- Turns a 5 mm steel rope back on itself, so that a wheelchair's drive levers are drawn with half the pull. 800 a year.
- It runs on a fixed, black-zinc-plated steel bar, 32 mm in diameter. Datum: the bar's axis.
- One strand comes from a guide 57 mm behind and 31 above the datum; the other ends 273 mm behind and 42 below.
- Cross pins in the bar, 4 mm thick and 19 mm apart between centres, keep it in place sideways.
- Load: 1.45 kN in each strand, 2.9 kN together. It turns only part of a revolution each time the rider stands or sits.
- The rope can go slack and mustn't jump off.
- The bar is 113 mm above the floor; keep 60 mm clear. Rain and grit, no greasing.

Slow part-turns under load, wet and without grease, suit a plastic running straight on the bar. 2.9 kN on 32.3 x 14 mm is 6.4 MPa, modest for acetal at this speed. I turn it from bar, bored to 32.3 mm.

The two strands leave toward points about 70 mm apart in height, so I set the rope's centre line at a radius of 35 mm. That is 14 rope diameters across, a tight bend, since 20 or more are usual for steel rope. So the rope must be a flexible one, 7 x 19, and be looked over for broken wires at each service. The strands run off nearly straight.

Against slack rope the groove is deep: 12.5 mm from rim to floor and only 6 mm wide, so a loose turn can't climb out. The 90 mm rim stays 68 mm off the floor. At 14 mm wide it has 1 mm of play between the pins.

The groove's floor is rounded to a radius of 3 mm across its full width, its lowest point 32.5 mm from the axis. On a flat floor the rope would bear on a line: 1.45 kN on a radius of 32.5 mm is 45 N per mm, which presses the acetal with about 135 MPa, twice its yield strength of some 65; the rope would dig in and be flattened. The round floor brings the pressure down to about 55 MPa.

The model, in CadQuery:

```python
"""Rope sheave."""

import cadquery as cq

TIE_D = 32
ROPE_D = 5
SHEAVE_R = 35
SHEAVE_WIDTH = 14


def make_rope_sheave():
    """The rope's turn round it halves the pull. Its deep flanges keep a slack rope in, and its round floor beds a taut one."""
    rim, floor, hole, half, groove = SHEAVE_R + 10, SHEAVE_R - ROPE_D / 2, TIE_D / 2 + 0.15, SHEAVE_WIDTH / 2, ROPE_D / 2 + 0.5
    return (
        cq.Workplane("XZ")
        .moveTo(hole, -half)
        .lineTo(rim - 1, -half)
        .lineTo(rim, 1 - half)
        .lineTo(rim, -groove)
        .lineTo(floor + groove, -groove)
        .threePointArc((floor, 0), (floor + groove, groove))
        .lineTo(rim, groove)
        .lineTo(rim, half - 1)
        .lineTo(rim - 1, half)
        .lineTo(hole, half)
        .close()
        .revolve(360, (0, 0), (0, 1))
    )


result = make_rope_sheave()
```
